Please design the seal between a hinged port cover and the flat steel plate that it closes on. The chamber behind is kept up to 100 Pa below the room. The cover's sealing lip is flat from 198 to 209 mm diameter, and a lead plug 197.6 mm across sits inside it. The plate is flat from 187 to 216 mm. When the cover is latched by hand, lip and plate are 3 mm apart. The cover swings, so the hinge side closes slightly before the latch side. The seal stays on the cover when it opens. Disinfectant gets on it. 40 a year, two per cell.

With only 100 Pa across it, the seal needs to be soft more than strong: one person closes the latch by hand, and the hinge side has to yield first. Closed-cell foam does both, and doesn't soak up disinfectant.

It is 4.5 mm thick, so the 3 mm gap squeezes it by a third. That takes up unevenness in lip and plate without flattening the foam for good.

The ring runs from 199 to 209 mm. Its 5 mm width stays on the lip's flat and keeps 0.7 mm clear of the plug. It is glued to the lip. Laser-cutting from sheet gives a ring without a joint and needs no tool, which suits 40 a year.

CAD program (CadQuery, mm):

```python
"""Port gasket."""

import cadquery as cq

FOAM = 4.5
PORT_COVER = (212, 30)


def pipe(d, wall, long):
    return cq.Workplane("XY").circle(d / 2).circle(d / 2 - wall).extrude(long)


def make_port_gasket():
    return pipe(PORT_COVER[0] - 3, 5, FOAM)


result = make_port_gasket()
```
